A transformer's 400 V leads are held by M10 bolts to a steel core clamp, a channel 100 mm high with 80 mm between its flanges, and each bolt needs an anchorage in the channel's open mouth. The bolt comes in 20 mm above the channel's mid-height, through an insulating board that lies flat across the flanges' tips and leaves no access behind it. In a short circuit a phase's two bars, 20 mm between centres over some 60 mm, repel each other at 71 kA and pull on the bolt with 2 × 10⁻⁷ × 71,000² / 0.02 × 0.06 = 3.0 kN; the place is under oil, and 900 anchorages are needed a year.

No spanner gets behind the board, so the thread has to be part of the clamp. The bracket is a piece of 30 × 10 mm flat steel, sawn to length, tapped M10 and welded upright between the flanges. At 79.7 mm it drops into the 80 mm opening with 0.3 mm to spare.

It is made to sit flush with the flanges' tips. The board then bears on it right round the bolt, and tightening squeezes the two together; set further back, the bracket would be bent by the bolt's own tension.

The hole lies 20 mm above the middle. For the fault load I take the welded ends as simple supports: 3,000 × 20 × 60 / 80 = 45,000 N mm. The section beside the hole, 20 × 10 mm, then sees about 135 MPa, well under the steel's 235. The 10 mm thickness also gives the thread a full bolt diameter of length.

CAD program (FreeCAD, mm):

```python
"""Link bracket. Welded between the upper front clamp's flanges, flush with their tips.

Drawn lying on its back: y runs up the clamp from its mid-height, and the face on z = 10 is the one flush with the tips.
"""

import FreeCAD as App
import Part
from FreeCAD import Vector

WELD_PLAY = 0.3  # a hole is so much wider than what is welded into it
SKID_H = 120
TRAY_T = 4
FLOOR_Z = SKID_H + TRAY_T
WINDOW_H = 710
PACKETS = [(140, 100), (130, 114), (120, 121), (110, 125), (95, 130), (80, 132), (60, 134)]  # strip width, half stack
CORE_W = PACKETS[0][0]
FOOT_T = 15
FOOT_PAD_T = 5
BUFFER_GAP = 16
FOOT_Z = FLOOR_Z + BUFFER_GAP
CORE_Z0 = FOOT_Z + FOOT_T + FOOT_PAD_T
CORE_Z1 = CORE_Z0 + WINDOW_H + 2 * CORE_W
CLAMP_H = 100
CLAMP_T = 10
CLAMP_ZS = (CORE_Z0 + CLAMP_H / 2, CORE_Z1 - CLAMP_H / 2)
BAR_TOP = 1095
FINISH_TOP = 1145
BRACKET_W = 30
BRACKET_T = 10
BRACE_Z = (BAR_TOP + FINISH_TOP) / 2


def plate(length, width, thickness, holes=()):
    """A plate or flat bar on z = 0; holes are (x, y, diameter)."""
    p = Part.makeBox(length, width, thickness, Vector(-length / 2, -width / 2, 0))
    for x, y, d in holes:
        p = p.cut(Part.makeCylinder(d / 2, thickness, Vector(x, y, 0)))
    return p


height = CLAMP_H - 2 * CLAMP_T - WELD_PLAY
bolt_z = BRACE_Z

result = plate(BRACKET_W, height, BRACKET_T, [(0, bolt_z - CLAMP_ZS[1], 10)])
Part.show(result)
```
